A small welding arm rides on a gantry robot, on top of a 280 mm square tube with a 6 mm wall, and this part joins the tube's lower end to a flat seat with M12 threads on a 360 mm square and a 250 mm opening in the middle. Ribs 12 mm thick stand at the middle of each tube side and reach 72 mm out, and the arm's cables run down through tube and seat. Above, a plate with 16 mm holes on the same 360 mm square overhangs the screws, 480 mm up from the seat. There the arm may weigh up to 500 kg, with its centre of mass 0.5 m higher still, and a crash stop slows it at 15 m/s²; we make 12 a year.

The screws lie outside the tube, so the tube needs a flange. A 440 mm square S355 plate, 15 mm thick, is cut by laser and welded under it. It carries the ribs out to their full 72 mm and leaves 40 mm between screw and edge.

A crash stop brings 500 x 15 = 7.5 kN at 980 mm, or 7.4 kN m. Over 360 mm that is 20 kN on two screws, 10 kN each, light work for an M12.

The four holes are countersunk for M12. They line up with the holes in the plate above, so a long key reaches straight down to them; the screws themselves go in from the side.

The 250 mm hole in the middle matches the seat's. It stays inside the tube's 268 mm bore, so the cables pass and the tube still stands on the plate all round.

The model, in CadQuery:

```python
"""Pedestal foot."""

import cadquery as cq

CLEAR = {5: 5.5, 6: 6.6, 8: 9, 10: 11, 12: 13.5, 16: 17.5, 20: 22, 24: 26}
SUNK_HEAD = 2.24  # ISO 10642: the head's diameter over the thread's
PEDESTAL_FOOT = (440, 440, 15)
PEDESTAL_WINDOW = 250
PEDESTAL_SCREWS = (360, 360)


def blank(plate, corner=5):
    """A plate's outline, on its underside; plates lie about their middle plane."""
    x, y, t = plate
    return (
        cq.Workplane("XY", origin=(0, 0, -t / 2))
        .sketch()
        .rect(x, y)
        .vertices()
        .fillet(corner)
        .finalize()
    )


result = (
    blank(PEDESTAL_FOOT)
    .extrude(PEDESTAL_FOOT[2])
    .faces(">Z")
    .workplane(origin=(0, 0, 0))
    .hole(PEDESTAL_WINDOW)
    .rarray(*PEDESTAL_SCREWS, 2, 2)
    .cskHole(CLEAR[12], SUNK_HEAD * 12, 90)
)
```
